We need the lower half of a network plug's housing, which also carries its catch. Datum, mm: x from stop toward nose, y from middle, z from belly, negative upward.

- In the port, which is 14 wide, this half is 13.55 wide and, but for what holds the upper half's hooks, ends at x 37.1; behind the stop, 14 at most.
- Upper half, at z −6: lips y ±(5.1…5.8), 0.8 high; hooks x 37.9…38.6 at z −3.64.
- Upper half and belly cover: dowels 1.5 x 0.8, 10° taper, (−7.45, ±5.45).
- Board 11 x 1, underside z −2.25, 2.0 notches at (28, ±5.5); 9.2 tongue forward of x 34.9.
- Catch: 1.4 stubs at x −2.4, z 0.45, y to ±3.6; tongue 2.55 wide, 1.5 deep, to x 5.15, sinking 11.5°; spring 2.3 at x 2.6, foot z −4.7.
- Release slide: 6 wide, x −6.5…−3, z −1.7…−2.45, moves 1.6 rearward, pulled with 50 N; its strap, z −0.8…−1.7, runs out rearward, with a 2.5 window round the spring; spring 2.3, rear end x −8.1.
- Earthing band: x 0.4…10.5, 13.1 wide inside, z −0.4; slots 3.4 x 1.2 at (6.2, ±4.4). Between its feet, whose inner edges run at y ±2.3 as far as x 6.6 and out to ±4.1 at x 10.5, the port's tab lies on the belly.
- Cable axis z −6: collar 5.3, x −6.1…−2.2, 90 N rearward; boot flange 7.8 x 5.7, x −8.1…−7.
- Fasteners 1.8, (−4.9, ±4.8).
- 400,000 yearly.

Board, catch, slide and cable all need places in one small part, so I cast it in zinc by the hot-chamber process, parted at z −6, and plate it with nickel over copper. The cavity side forms the belly with the catch's recess. Below, the part lies belly up, as catch and slide are laid in.

- The floor is 1.1 thick in front and 0.7 under the band.
- The board lies on four seats. Tapered ribs, 11.0 apart at the foot, centre it by its edges, and two keys, 1.95 across at the foot, enter its notches.
- The catch sinks into a slot 2.95 deep with 0.25 of play round it; the slot's floor stops it. The spring stands in a pocket below, 2.8 wide at its mouth. About 0.7 of metal is left under slot and pocket.
- The slide runs in a track 6.4 wide. The sill behind it ends the 1.6 stroke, and a post on the sill backs the slide's spring.
- Two bosses 0.4 high, flush with the belly, catch the band's slots.
- Toes reach 1.2 forward under the upper half's hooks.
- A shoulder behind the collar takes the cable's pull, together with the upper half's.

The part in CadQuery (millimetres):

```python
"""Bottom shell, drawn belly up: the axes are the brief's, but "under" here means toward the seam, at negative z."""

from math import radians, tan
import cadquery as cq

WIDTH = 13.55
OPEN_X = 37.1
TOOTH_X = 2.55
TOOTH_L = 2.6
TOOTH_W = 2.55
CARD_W = 9.2
CARD_T = 1.0
CARD_Z = -2.25
REAR_X = -9.0
REAR_W = 13.9
SEAM_Z = -6.0
LEAD_IN = 0.5
WALL, FLOOR, EDGE_R, CORNER_R = 0.8, 1.1, 0.3, 0.4
SNUG, GAP, FIT, PLAY = 0.03, 0.05, 0.1, 0.3  # a locating, a close, a running and a free clearance
PINCH = 0.04  # what the rivets draw tight at the sleeve's saddle
DRAFT, CORE_DRAFT, SHUT_DRAFT, PIP_DRAFT = 1, 2, 3, 10
WAIST_X, WAIST_W, WAIST_Z = 10.7, 13.1, (-8.35, -0.4)  # the band lies sunk in a waist from the stop to here
ROOM_W, ROOM_R, BULKHEAD_X, FRONT_WALL_X = 11.7, 0.7, (-6.9, -2.6), 35.2
TOE_L = 1.2
HOOK_Z = -3.6
DOWEL_X, DOWEL_Y, DOWEL_D, DOWEL_H = -7.45, 5.45, 1.5, 0.8
SEAT_XS, SEAT_L, SEAT_Y, KEY_X, KEY_D = (20.0, 32.0), 1.8, 4.6, 28.0, 2.0  # the board's seats and keys
RIB_D = 1.0
BRIDGE_L = 0.85
FRAME_X = -13.0
RIVET_X = -4.9
RIVET_Y = 4.8
RIVET_HOLE = 2.0
PIVOT_X = -2.4
PIVOT_Z = 0.45
STUB_D = 1.4
STUB_Y = 3.6
STUB_PLAY = 0.15  # round the stubs in their cradle
LATCH_T = 0.7
HUB_X = -3.0
TONGUE_T = 1.5
TOOTH_LAND = 1.0
SLOT_X, SLOT_Z, SLOT_PLAY, POCKET_X, POCKET_D = -1.6, -2.95, 0.25, 2.45, 2.8
SPRING_D = 2.3
SPRING_L = 3.2
SPRING_Z = -TONGUE_T - SPRING_L
STRAP_Z = -1.7
SLIDER_X = (-6.5, -3.0)
SLIDER_W = 6.0
TRACK_Z = -2.45
POST_X = -8.9
RETURN_X = -8.1
BAND_T = 0.12
BAND_R = 6 * BAND_T  # hard strip, bent along its rolling direction
FOOT_Y = (2.3, 5.8)
FOOT_KNEE_X = 6.6
FOOT_TIP_W = 1.7
BOSS_X, BOSS_Y, BOSS_L, BOSS_W = 6.2, 4.4, 3.2, 1.0
BOARD_W = 11.0
CABLE_D = 4.4
JACKET_X = -2.2
SLEEVE_D = 5.3
SLEEVE_L = 3.9
BOOT_NECK_D, FLANGE_W = 5.7, 7.8


def placed(part, x, z, y=0):
    """A part that stands on the origin, set at x and z[0] to point at z[1]; with y, one on each side."""
    if z[1] < z[0]:
        part = part.rotate((0, 0, 0), (1, 0, 0), 180)
    return cq.Workplane().newObject([part.translate((x, v, z[0])).val() for v in {y, -y}])


def block(x, width, z, draft=CORE_DRAFT, corner=0, edge=0, y=0):
    """A drafted pad or pocket from x[0] to x[1] that narrows from z[0] to z[1]; with y, one on each side."""
    plan = cq.Sketch().rect(x[1] - x[0], width)
    if corner:
        plan = plan.vertices().fillet(corner)
    part = cq.Workplane().placeSketch(plan).extrude(abs(z[1] - z[0]), taper=draft)
    if edge:
        part = part.faces(">Z").edges("|X").fillet(edge)
    return placed(part, sum(x) / 2, z, y)


def peg(x, d, z, draft=CORE_DRAFT, y=0):
    """A drafted round boss or cored hole that narrows from z[0] to z[1]; with y, one on each side."""
    h = abs(z[1] - z[0])
    cone = cq.Solid.makeCone(d / 2, d / 2 - h * tan(radians(draft)), h)
    return placed(cq.Workplane(obj=cone), x, z, y)


def bore(x, d, z=SEAM_Z):
    """A cylinder on the cable's axis."""
    return cq.Workplane("YZ", origin=(x[0], 0, z)).circle(d / 2).extrude(x[1] - x[0])


def dowel_holes(z, way):
    """The holes for two tapered dowels, which set one casting on the next."""
    return peg(DOWEL_X, DOWEL_D + 2 * SNUG, (z, z + way * (DOWEL_H + FIT)), PIP_DRAFT, DOWEL_Y)


def mirrored(half):
    """An outline that is alike on both sides of the plug's middle."""
    return [(x, -y) for x, y in half] + half[::-1]


def shell_body(rear_z, waist_z, front_z, front_x, rear_edge):
    """The outside of a shell from the seam: rear body, the band's waist, and the part that enters the cage."""
    return (
        block((REAR_X, 0), REAR_W, (SEAM_Z, rear_z), DRAFT, edge=rear_edge)
        .union(block((RIVET_X, WAIST_X + WALL), WAIST_W, (SEAM_Z, waist_z), DRAFT, edge=BAND_R))
        .union(block((WAIST_X, front_x), WIDTH, (SEAM_Z, front_z), DRAFT, edge=EDGE_R))
    )


def cut_cable_seats(body, side):
    """Half of the boot's seat, of its flange's groove and of the sleeve's saddle, which lies ahead of a shoulder.
    The saddle is wider than the sleeve, which drops in, and shallower, so that it presses at the crown"""
    return (
        body.cut(block((REAR_X + WALL, BULKHEAD_X[0]), FLANGE_W + 2 * FIT, (SEAM_Z, SEAM_Z + side * (BOOT_NECK_D / 2 + GAP)), corner=CORNER_R))
        .cut(bore((FRAME_X, REAR_X + WALL + PLAY), BOOT_NECK_D))
        .cut(bore((REAR_X, JACKET_X), CABLE_D))
        .cut(bore((JACKET_X - SLEEVE_L - GAP, JACKET_X + FIT), SLEEVE_D + 2 * GAP, z=SEAM_Z - side * (GAP + PINCH)))
    )


def tooth_plan(x, margin=0):
    """The tongue from x to the tooth's point, seen from above."""
    side, land, tip = TOOTH_W / 2 + margin, TOOTH_X + TOOTH_LAND + margin, TOOTH_X + TOOTH_L + margin
    return cq.Sketch().polygon(
        [(x, -side), (land, -side), (tip, -CORNER_R - margin / 2), (tip, CORNER_R + margin / 2), (land, side), (x, side), (x, -side)]
    )


def middle_edges(x, z):
    """Selects the edges at the height z whose centres lie between x[0] and x[1], near the plug's middle."""
    return cq.selectors.BoxSelector((x[0], -TOOTH_W, z - GAP), (x[1], TOOTH_W, z + GAP))


shell = shell_body(0, WAIST_Z[1], 0, OPEN_X - GAP, 0)
lead_in = (
    cq.Workplane("XZ")
    .polyline([(OPEN_X - 2 * LEAD_IN, 0), (OPEN_X, -LEAD_IN), (OPEN_X, 0)])
    .close()
    .extrude(WIDTH, both=True)
)
shell = shell.cut(lead_in)

# Between the band's feet, the land on which the cage's tab lies; flush with it, the bosses that catch the feet
land = (
    cq.Workplane("XY", origin=(0, 0, WAIST_Z[1]))
    .polyline(mirrored([(-WALL, FOOT_Y[0] - FIT), (FOOT_KNEE_X, FOOT_Y[0] - FIT), (WAIST_X + PLAY, FOOT_Y[1] - FOOT_TIP_W + FIT)]))
    .close()
    .extrude(-WAIST_Z[1], taper=CORE_DRAFT)
)
shell = shell.union(land)
shell = shell.union(block((BOSS_X - BOSS_L / 2, BOSS_X + BOSS_L / 2), BOSS_W, (WAIST_Z[1], 0), corner=CORNER_R, y=BOSS_Y))

# The room for board and pairs, the window for the card, and toes for the top shell's hooks
shell = shell.cut(block((BULKHEAD_X[1], FRONT_WALL_X), ROOM_W, (SEAM_Z, -FLOOR), corner=ROOM_R, edge=CORNER_R))
shell = shell.cut(block((FRONT_WALL_X - WALL, OPEN_X + WALL), CARD_W + 2 * PLAY, (SEAM_Z, CARD_Z + PLAY), SHUT_DRAFT))
shell = shell.union(block((OPEN_X - WALL, OPEN_X + TOE_L), WALL, (SEAM_Z, HOOK_Z), DRAFT, y=(WIDTH - WALL) / 2))

# Seats for the board, ribs that centre it by its edges, and keys in its notches
for x in SEAT_XS:
    shell = shell.union(block((x - SEAT_L, x + SEAT_L), ROOM_W / 2 - SEAT_Y + PLAY, (-FLOOR, CARD_Z), y=(ROOM_W / 2 + SEAT_Y + PLAY) / 2))
    shell = shell.union(peg(x, RIB_D, (CARD_Z, CARD_Z - CARD_T), PIP_DRAFT, y=(BOARD_W + RIB_D) / 2))
shell = shell.union(peg(KEY_X, KEY_D - GAP, (-FLOOR, CARD_Z - CARD_T - PLAY), y=BOARD_W / 2))

# Metal under the pivot, the tongue's slot and the spring's pocket
shell = shell.union(block((BULKHEAD_X[1] - WALL, 0), 2 * (STUB_Y + WALL), (-FLOOR, TRACK_Z - LATCH_T), corner=CORNER_R))
shell = shell.union(
    block((HUB_X - WALL, TOOTH_X + TOOTH_L + PLAY + WALL), TOOTH_W + 2 * (SLOT_PLAY + WALL), (-FLOOR, SLOT_Z - LATCH_T), corner=WALL)
)
for z, x in ((-FLOOR, (0, WAIST_X)), (TRACK_Z - LATCH_T, (HUB_X, -PLAY))):
    shell = shell.edges(middle_edges(x, z)).fillet(EDGE_R)
shell = shell.union(peg(POCKET_X, POCKET_D + 2 * LATCH_T, (SLOT_Z, SPRING_Z - LATCH_T)))
shell = cut_cable_seats(shell, 1)

# The slider's track; behind it the sill that ends the stroke and bears the strap, and the post for the slider's spring
shell = shell.cut(block((REAR_X + WALL, -BRIDGE_L), SLIDER_W + PLAY + FIT, (0, TRACK_Z)))
shell = shell.edges("|Y").edges(middle_edges((PIVOT_X, 0), TRACK_Z)).fillet(EDGE_R)
shell = shell.cut(block((REAR_X - WALL, SLIDER_X[0]), SLIDER_W + PLAY + FIT, (0, STRAP_Z)))
shell = shell.union(block((POST_X, RETURN_X - GAP), SPRING_D - FIT, (STRAP_Z, 0)))

# A cradle for the stubs
cradle = (
    cq.Workplane("XZ", origin=(PIVOT_X, 0, PIVOT_Z))
    .circle(STUB_D / 2 + STUB_PLAY)
    .extrude(STUB_Y + PLAY / 2, both=True)
)
shell = shell.cut(cradle)

# The slot into which tongue and tooth sink, and the spring's pocket under it
slot = (
    cq.Workplane()
    .placeSketch(tooth_plan(SLOT_X, SLOT_PLAY).vertices().fillet(CORNER_R + GAP))
    .extrude(-SLOT_Z, taper=CORE_DRAFT)
    .faces(">Z")
    .edges()
    .fillet(EDGE_R)
)
shell = shell.cut(placed(slot, 0, (0, SLOT_Z)))
shell = shell.cut(peg(POCKET_X, POCKET_D, (SLOT_Z + EDGE_R, SPRING_Z)))
shell = shell.cut(dowel_holes(SEAM_Z, 1))
shell = shell.cut(dowel_holes(0, -1))
shell = shell.cut(peg(RIVET_X, RIVET_HOLE + PLAY + FIT, (SEAM_Z, 0), y=RIVET_Y))

result = shell
```
